- Hinge pin for the twin-armed lifter that raises and lowers a balance's calibration weight.
- Measured along its axis from the balance's middle, it passes through:
  - fixed plates at -21.5 to -20 mm and at 20 to 21.5 mm;
  - lifter arms at -23.25 to -21.75 mm and at 24 to 25.5 mm.
- All four holes are reamed to 4.1 mm.
- The lifter swings about 4° and may float at most 0.6 mm sideways, so that the weight lands in nearly the same place each time.
- Load: the lifter is driven at its right arm only. That arm pushes the pin up with 6.2 N, and the left one pulls it down with 2.3 N.
- The pin goes in from the left after the lifter is in place, and must come out again for service. With the weighing cell's cover on, there is free room to 40 mm on either side. The pin is fitted and drawn with the cover off, when its way out to the left is clear.
- Dry indoor air, 5 to 40 °C, no lubrication planned.
- One per balance, 3,000 a year.

Four reamed holes in line call for a plain 4 mm pin, with 0.1 mm play in 4.1 mm. It is cut from 303 stainless bar of that diameter, so only the ends and two grooves are turned.

Two retaining clips hold both pin and lifter. One sits just outside the left arm, the other just outside the right plate, each with 0.1 mm of play. To the left the lifter can move 0.25 mm, groove play included; to the right its arm meets the fixed plate after 0.25 mm. That makes 0.5 mm of the 0.6 allowed. The grooves are 3.2 mm in diameter and 0.65 mm wide, for clips 0.6 mm thick.

The right groove is the weakest section. From the right arm it sees 6.2 N x 3.2 mm = 20 N mm, or about 6 MPa, so the grooves cost nothing that matters.

The pin is 53 mm long and reaches 1.5 mm past the right arm. Chamfers of 0.4 mm lead it through the holes.

The model, in build123d:

```python
"""Lifter pin."""

from build123d import *

BRACKET = 1.5
CELL_X = 20
LIFTER_X = (-22.5, 24.75)
PIN_D = 4
CLIP_GROOVE = 3.2
CLIP_SLOT = 0.65
ADD = Mode.ADD
CUT = Mode.SUBTRACT


def rect(u0, u1, v0, v1, r=0):
    return [(u0, v0, r), (u1, v0, r), (u1, v1, r), (u0, v1, r)]


def outline(corners, inset=0):
    """A sketch through corners (u, v) or (u, v, radius)."""
    with BuildSketch() as sketch:
        with BuildLine():
            Polyline(*[c[:2] for c in corners], close=True)
        make_face()
        for u, v, r in (c for c in corners if len(c) == 3 and c[2]):
            fillet(sketch.vertices().sort_by_distance((u, v, 0))[0], r)
        if inset:
            offset(amount=-inset, kind=Kind.INTERSECTION)
    return sketch.sketch


def turned(profile, mode=ADD):
    """Revolves corners (r, z) about z."""
    revolve((Plane.XZ * outline(profile)).faces(), Axis.Z, mode=mode)


PIN_ENDS, PIN_CHAMFER, PIN_CLIPS = (-26, 27), 0.4, (LIFTER_X[0] - BRACKET / 2 - 0.7, CELL_X + BRACKET + 0.1)

with BuildPart() as pin:
    turned(rect(0, PIN_D / 2, *PIN_ENDS))
    chamfer(pin.edges().filter_by(GeomType.CIRCLE), PIN_CHAMFER)
    for z in PIN_CLIPS:
        turned(rect(CLIP_GROOVE / 2, PIN_D, z, z + CLIP_SLOT), CUT)

result = pin.part
```
